An air cylinder opens and closes a pair of side belts on a box taping machine. We need the piece that joins its push rod to one belt's slide.

Take the centre of the rod's flat end as datum. The rod is 22 mm across, with an M10 thread 22 mm deep in that end. The slide offers the face of an upright 8 mm mild steel plate, parallel to the rod's axis and 30 mm to one side of it. Within 20 mm above and below the axis, that face runs at least 14 mm each way along the axis from the rod's end.

The cylinder pushes with 754 N and pulls with 634 N, at every box. It works indoors, in cardboard dust. The joint to the rod must come apart for service; the one to the slide needn't. Make 60 a year.

The load sits 30 mm off the slide's face, so this is a short cantilever. The part is a flat plate of S235, 12 mm thick: laser-cut, with no bend, and welded by one edge to the slide's mild steel plate.

It is 40 mm high, to use the full height of face on offer. In a plate of 8 mm, like the slide's, bending at the weld would be 754 N x 30 mm / (40 x 8² / 6 = 427 mm³) = 53 N/mm², well under the steel's 235. But the load reverses at every box, so the stress there would swing by (754 + 634) N x 30 mm / 427 mm³ = 98 N/mm². The toe of such a weld bears a swing of about 59 endlessly, and at 98 it may crack after about a million boxes.

So 8 mm is too thin. At 12 mm the swing is 1388 N x 30 mm / (40 x 12² / 6 = 960 mm³) = 43 N/mm². That leaves only 2 mm of sure face beyond the plate, so its edge is bevelled from both sides and welded right through. The bevels are ground after cutting, 5.5 mm deep at 45°, and leave a nose of 1 mm for the weld to melt.

An 11 mm hole takes an M10 bolt into the rod's end. That makes the joint that comes apart, and the spare millimetre takes up welding error. The plate runs 18 mm past the hole's centre, so the bolt's head, about 9 mm in radius, bears fully. Corners are rounded to 2 mm.

The model, in FreeCAD:

```python
"""Push lug. The origin is the centre of the rod's end; x points away from the slide's face, y up, and z along the rod's axis, away from the rod."""

import FreeCAD as App
import Part
from FreeCAD import Vector

BASE_L = 1600
SHAFT_X = (195, BASE_L - 195)
SHAFT_D = 25
WIDE_BLOCK = dict(bore=SHAFT_D, w=76, length=67, h=51.5, centre=26, holes=(54, 50), thread=8)  # SC25UU
PUSH_X = 1482
LUG_T = 8  # the slide's upright plate
PUSH_LUG_T, WELD_BEVEL = 12, 5.5  # at 8 thick, the weld would crack in time

SLIDE_W = WIDE_BLOCK["w"] + 2
WELD_X = SHAFT_X[1] + SLIDE_W / 2 + LUG_T - PUSH_X  # the slide's face

lug = Part.makeBox(18 - WELD_X, 40, PUSH_LUG_T, Vector(WELD_X, -20, 0))
lug = lug.makeFillet(2, [e for e in lug.Edges if e.BoundBox.ZLength > PUSH_LUG_T / 2])
lug = lug.cut(Part.makeCylinder(11 / 2, PUSH_LUG_T + 2, Vector(0, 0, -1)))
for z, way in ((0, 1), (PUSH_LUG_T, -1)):  # bevels, for a weld right through
    corners = [
        Vector(WELD_X, -30, z),
        Vector(WELD_X + WELD_BEVEL, -30, z),
        Vector(WELD_X, -30, z + way * WELD_BEVEL),
    ]
    bevel = Part.Face(Part.makePolygon(corners + corners[:1]))
    lug = lug.cut(bevel.extrude(Vector(0, 60, 0)))

result = lug
Part.show(result)
```
